In a robot tool changer, this part guides six 12 mm locking balls and carries their pull into an aluminium body, whose seat is 100 mm across and 8.5 mm deep. Taking the tool face as zero, the balls lie in a row at +10.6 mm and move from 23.8 to 27.7 mm off the axis, but must not escape when no tool is on; the tool's bore outside is 60.3 mm, and inside a 43.95 mm cam slides 14 mm forward from -6.7 mm, driven by a 19.94 mm stem from a pressure chamber of 6.9 bar behind. The part also stops the cam going back and the piston going forward at -8.9 mm, takes up to 34 kN pulling toward the tool, and is needed 300 times a year. On a radius of 43 mm the body has six M6 threads, 60 degrees apart from 0, an M3 thread at 30 degrees and a 6 mm dowel at 270 degrees; in its seat lies an O-ring, 78 mm across outside, which seals the chamber against the part's back.

Balls that press on small spots need a hard surface, so the collar is 420 stainless, turned, milled, hardened, and ground where the cam and the tool fit.

A 60 mm tube stands 20.3 mm out of a 99.94 mm flange. Its 44 mm bore leaves the cam 0.05 mm of play. Each ball hole is 12.2 mm wide and narrows to 11.5 mm at the outside, so the ball stops with its centre at 28.3 mm, just past its working place. Above the holes at most 3.4 mm of metal takes the pull.

A floor 2.2 mm thick stops the cam on one side and the piston on the other. A boss in its middle holds the stem's O-ring, and the 20.2 mm hole keeps the stem off the metal.

Six M6 screws share the pull, at 5.7 kN each on average. Their heads are sunk, because the flange lies 0.2 mm below the tool face.

CAD program (OpenSCAD, mm):

```openscad
// Collar.

$fn = 96;
eps = 0.01;

CLEARANCE_3 = 3.4;
CLEARANCE_6 = 6.6;
LEAD_IN = 0.3;
SUNK = 0.2;  // the flange lies so far under the tool face
SEAT_D = 100;  // H8
SEAT_DEPTH = 8.5;
COLLAR_D = 60;
COLLAR_BORE = 44;
COLLAR_H = 20.1;
COLLAR_NOSE = 2.6;
COLLAR_ROOT_R = 0.6;
FLANGE_T = SEAT_DEPTH - SUNK;
PILOT_PLAY = 0.06;
// the floor stops the cam going back and the piston going forward
FLOOR_TOP = -6.7;
FLOOR_BOTTOM = -8.9;
FLOOR_BOSS_D = 48;
FLOOR_R = 0.5;
// the boss round the stem's seal
GLAND_D = 27;
GLAND_TOP = -3.7;
GLAND_LAND = 1;
GLAND_LEAD = 0.7;
// the ground bore runs out in the undercut
UNDERCUT_D = 44.3;
UNDERCUT_Z = -6.1;
UNDERCUT_W = 3;
FLANGE_R = 43;
COLLAR_SCREW_ANGLES = [0:60:300];
COLLAR_CBORE_D = 11;
COLLAR_CBORE_DEPTH = 6.1;
CBORE_R = 0.5;
SMALL_SCREW_ANGLE = 30;
SMALL_CBORE_D = 6.5;
SMALL_CBORE_DEPTH = 3.1;
HANDLING_D = 7;
HANDLING_ANGLES = [160, 335];
JACK_D = 5;
JACK_ANGLES = [145, 285];
COLLAR_DOWEL_ANGLE = 270;
COLLAR_DOWEL_HOLE = 6.2;  // the dowel only clocks the collar, and the hole moves in the quench
BALL_Z = 10.6;
BALL_ANGLES = [0:60:300];
// the hole narrows, so that the ball can't fall out
BALL_HOLE = 12.2;
BALL_MOUTH = 11.5;
LIP_ANGLE = 14;
LIP_START = COLLAR_D / 2 - (BALL_HOLE - BALL_MOUTH) / 2 / tan(LIP_ANGLE);
STEM_BORE = 20.2;
STEM_GROOVE_D = 23.3;
STEM_GROOVE_W = 2.65;
STEM_GROOVE_R = 0.5;
STEM_GROOVE_Z = GLAND_TOP - GLAND_LAND - STEM_GROOVE_W / 2;

r = COLLAR_D / 2;
bore = COLLAR_BORE / 2;
flange = (SEAT_D - PILOT_PLAY) / 2;
stem = STEM_BORE / 2;
groove_front = STEM_GROOVE_Z + STEM_GROOVE_W / 2;
groove_back = STEM_GROOVE_Z - STEM_GROOVE_W / 2;
boss = FLOOR_BOSS_D / 2;
gland = GLAND_D / 2;

// Directions in a half section
OUT = [1, 0];
IN = [-1, 0];
UP = [0, 1];
DOWN = [0, -1];

// The arc that rounds a square corner; before and after point from the corner along its two sides.
function fillet(corner, radius, before, after) =
    [for (t = [0:30:90])
        corner + radius * (before + after - after * cos(t) - before * sin(t))];

// Children at a place on the flange's top face.
module on_flange(angle) {
    rotate(angle) translate([FLANGE_R, 0, -SUNK]) children();
}

// Children with their z pointing away from the collar's axis.
module radial(angle, z) {
    rotate(angle) translate([0, 0, z]) rotate([0, 90, 0]) children();
}

module flat_hole(d, depth) {
    translate([0, 0, -depth - eps]) cylinder(d = d, h = depth + 2 * eps);
}

// A through hole with a counterbore that is rounded at its floor.
module screw_hole(d, cbore_d, cbore_depth) {
    rotate_extrude($fn = 48)
        polygon([
            [0, eps], [cbore_d / 2, eps],
            each fillet([cbore_d / 2, -cbore_depth], CBORE_R, UP, IN),
            [d / 2, -cbore_depth], [d / 2, -FLANGE_T - eps], [0, -FLANGE_T - eps],
        ]);
}

module ball_hole() {
    lead_depth = LEAD_IN / (1 + tan(LIP_ANGLE));  // where the lead-in meets the lip
    rotate_extrude($fn = 48)
        polygon([
            [0, bore - 2], [BALL_HOLE / 2, bore - 2], [BALL_HOLE / 2, LIP_START],
            [BALL_MOUTH / 2 + LEAD_IN - lead_depth, r - lead_depth],
            [BALL_MOUTH / 2 + LEAD_IN + eps, r + eps], [0, r + eps],
        ]);
}

module body() {
    rotate_extrude($fn = 120)
        polygon([
            [bore + LEAD_IN, COLLAR_H], [r - COLLAR_NOSE, COLLAR_H], [r, COLLAR_H - COLLAR_NOSE],
            each fillet([r, -SUNK], COLLAR_ROOT_R, UP, OUT),
            [flange - LEAD_IN, -SUNK], [flange, -SUNK - LEAD_IN],
            [flange, LEAD_IN - SEAT_DEPTH], [flange - LEAD_IN, -SEAT_DEPTH],
            [boss - FLOOR_BOTTOM - SEAT_DEPTH, -SEAT_DEPTH], [boss, FLOOR_BOTTOM],
            [stem + GLAND_LEAD, FLOOR_BOTTOM], [stem, FLOOR_BOTTOM + GLAND_LEAD],
            [stem, groove_back],
            each fillet([STEM_GROOVE_D / 2, groove_back], STEM_GROOVE_R, IN, UP),
            each fillet([STEM_GROOVE_D / 2, groove_front], STEM_GROOVE_R, DOWN, IN),
            [stem, groove_front],
            [stem, GLAND_TOP], [gland, GLAND_TOP],
            each fillet([gland, FLOOR_TOP], FLOOR_R, UP, OUT),
            each fillet([bore, FLOOR_TOP], FLOOR_R, IN, UP),
            [bore, UNDERCUT_Z], [UNDERCUT_D / 2, UNDERCUT_Z],
            [UNDERCUT_D / 2, UNDERCUT_Z + UNDERCUT_W], [bore, UNDERCUT_Z + UNDERCUT_W],
            [bore, COLLAR_H - LEAD_IN],
        ]);
}

module holes() {
    for (a = BALL_ANGLES)
        radial(a, BALL_Z) ball_hole();
    for (a = COLLAR_SCREW_ANGLES)
        on_flange(a) screw_hole(CLEARANCE_6, COLLAR_CBORE_D, COLLAR_CBORE_DEPTH);
    on_flange(SMALL_SCREW_ANGLE) screw_hole(CLEARANCE_3, SMALL_CBORE_D, SMALL_CBORE_DEPTH);
    for (a = HANDLING_ANGLES)
        on_flange(a) flat_hole(HANDLING_D, FLANGE_T);
    for (a = JACK_ANGLES)
        on_flange(a) flat_hole(JACK_D, FLANGE_T);
    on_flange(COLLAR_DOWEL_ANGLE) flat_hole(COLLAR_DOWEL_HOLE, FLANGE_T);
}

difference() {
    body();
    holes();
}
```
